On top of a robot's elbow a grease plug and a lifting thread lie flush in a part-cylindrical seat of 143 mm radius, and this cover hides both from dust and knocks but comes off for each grease change. Along the cylinder's axis, from the front pair of M6 threads, further pairs follow at 84, 144 and 198 mm, each pair 38° either side of the top; the lifting thread is at 40 mm and the plug at 140 mm. The seat reaches 15 mm ahead of the first pair, 14 mm behind the last and 44.7° to each side, no grease or pressure reaches the cover, and 200 are needed a year.

The cover only shields, and everything under it is flush, so a plain curved sheet is enough. I cut it by laser from 3 mm 5052-H32, which rolls without cracking and resists damp. It is then rolled to an inside radius of 143 mm, tumbled to take off the sharp edges and powder coated. No form tool is needed.

It is 223 mm long and spans 44° to each side, so it ends 1 to 2 mm inside the seat and no edge overhangs. Eight 6.6 mm holes take the M6 screws. They lie about 15 mm from the straight edges, close enough to hold these down on the seat.

There is no gasket, because nothing wet lies behind the cover. The curve stiffens the sheet, so it needs no ribs.

CAD program (FreeCAD, mm):

```python
"""Elbow cover. x runs to the rear along the cylinder's axis and z points up; the front pair of screws is at x = -192."""

import FreeCAD as App
import Part
from FreeCAD import Vector

X = Vector(1, 0, 0)
Z = Vector(0, 0, 1)
CLEARANCE = {3: 3.4, 4: 4.5, 5: 5.5, 6: 6.6, 8: 9, 10: 11, 12: 13.5, 16: 17.5}  # ISO 273 medium

TOP_COVER_FROM, TOP_COVER_TO, TOP_COVER_HALF, TOP_SEAT_R, TOP_COVER_THICK = -205, 18, 44, 143, 3  # a dry cover, over the grease plug
TOP_SCREW_ANGLE = 38
TOP_SCREWS = [(x, angle) for x in (-192, -108, -48, 6) for angle in (-TOP_SCREW_ANGLE, TOP_SCREW_ANGLE)]


def rod(at, way, d, length):
    return Part.makeCylinder(d / 2, length, at, way)


def top_shell(inner, outer):
    """A piece of tube about the x axis, as wide and long as the cover."""
    profile = Part.Face(Part.makePolygon([
        Vector(TOP_COVER_FROM, 0, inner),
        Vector(TOP_COVER_TO, 0, inner),
        Vector(TOP_COVER_TO, 0, outer),
        Vector(TOP_COVER_FROM, 0, outer),
        Vector(TOP_COVER_FROM, 0, inner),
    ]))
    profile.rotate(Vector(0, 0, 0), X, -TOP_COVER_HALF)
    return profile.revolve(Vector(0, 0, 0), X, 2 * TOP_COVER_HALF)


piece = top_shell(TOP_SEAT_R, TOP_SEAT_R + TOP_COVER_THICK)
for x, angle in TOP_SCREWS:
    way = App.Rotation(X, angle).multVec(Z)
    piece = piece.cut(rod(X * x + way * (TOP_SEAT_R - 2), way, CLEARANCE[6], TOP_COVER_THICK + 4))

result = piece
Part.show(result)
```
